Guests watch candy being spun through the hood of a countertop machine, and this part is its left side, from the deck up into the curve of the roof. It covers the edges of a front and a rear pane whose outer faces are 402 mm apart. Those edges rise straight for 105 mm from the deck, then follow an arc of 296 mm radius; the roof sheet, with an outer radius of 300, takes over 38° up the arc. Brackets inside offer M3 threads 22 mm in from each pane's outer face at 15 mm above the deck, and 14 mm in at 34.5° up the arc. It carries only itself and a wiping hand. 300 a year.

The wall has to be clear, smooth to wipe and curved in one direction only. That suits a flat sheet draped hot over a simple form, with no closed mould. I use 4 mm acrylic, which fills the step between the panes' 296 mm edge and the roof's 300 mm outside.

The sheet is cast acrylic, which shrinks by up to 2% in length and width when it is first heated for forming. Holes cut beforehand, 374 mm apart at the top, could end 7.5 mm too close together. So the blank is cut oversize, 420 × 320 mm, draped, and only when cold trimmed and drilled in a jig. The finished wall is 402 mm wide and, measured round the bend, about 302 long: 105 straight, plus 298 × 0.663 = 197 around the arc at mid-thickness. The upper edge stops 0.15 mm short of the 38° line, its half of a 0.3 mm seam.

Four holes of 4 mm take the M3 screws. The half millimetre of play around each screw lets the acrylic grow with warmth and takes up small errors of the bend.

The model, in CadQuery:

```python
"""Hood wall, placed as in the machine: x from the cabinet's left face, y from the door's face, z up from the countertop.
The deck lies at z = 365, and the panes' outer faces at y = 18 and y = 420."""

import math
import cadquery as cq

DEPTH = 438
HEIGHT = 770
DECK_Z = 365
MID = DEPTH / 2
PANE_T = 4
HOOD_LEFT = 11
HOOD_R = 300
HOOD_D = 402
HOOD_Y0, HOOD_Y1 = MID - HOOD_D / 2, MID + HOOD_D / 2
HOOD_CENTRE = (HOOD_LEFT + HOOD_R, HEIGHT - HOOD_R)
SEAM_ANGLE = 38
SEAM_GAP = 0.3
CLIP_ANGLES = (34.5, 41.5)
CLIP_HOLE = 10
CORNER_HOLE = 18
CORNER_HOLE_Z = 15


def polar(r, angle):
    return r * math.cos(math.radians(angle)), r * math.sin(math.radians(angle))


def on_arc(angle, r=HOOD_R):
    """A point (x, z) on the hood's curve, so many degrees up from level."""
    u, v = polar(r, 180 - angle)
    return HOOD_CENTRE[0] + u, HOOD_CENTRE[1] + v


CLIP_YS = (HOOD_Y0 + PANE_T + CLIP_HOLE, HOOD_Y1 - PANE_T - CLIP_HOLE)
CORNER_YS = (HOOD_Y0 + PANE_T + CORNER_HOLE, HOOD_Y1 - PANE_T - CORNER_HOLE)
SEAM_HALF = math.degrees(SEAM_GAP / 2 / HOOD_R)

top = SEAM_ANGLE - SEAM_HALF
inner_r = HOOD_R - PANE_T

wall = (
    cq.Workplane("XZ", origin=(0, HOOD_Y1, 0))
    .moveTo(HOOD_LEFT, DECK_Z)
    .lineTo(HOOD_LEFT, HOOD_CENTRE[1])
    .threePointArc(on_arc(top / 2), on_arc(top))
    .lineTo(*on_arc(top, inner_r))
    .threePointArc(on_arc(top / 2, inner_r), (HOOD_LEFT + PANE_T, HOOD_CENTRE[1]))
    .lineTo(HOOD_LEFT + PANE_T, DECK_Z)
    .close()
    .extrude(HOOD_D)
)

corner_holes = (
    cq.Workplane("YZ")
    .pushPoints([(y, DECK_Z + CORNER_HOLE_Z) for y in CORNER_YS])
    .circle(4 / 2)
    .extrude(HOOD_LEFT + PANE_T + 1)
)

# The clip holes run square to the curve, from just inside it outward
clip_x, clip_z = on_arc(CLIP_ANGLES[0], inner_r - 1)
out_x, out_z = polar(1, 180 - CLIP_ANGLES[0])
clip_holes = (
    cq.Workplane(cq.Plane(origin=(clip_x, 0, clip_z), xDir=(0, 1, 0), normal=(out_x, 0, out_z)))
    .pushPoints([(y, 0) for y in CLIP_YS])
    .circle(4 / 2)
    .extrude(PANE_T + 2)
)

result = wall.cut(corner_holes).cut(clip_holes)
```
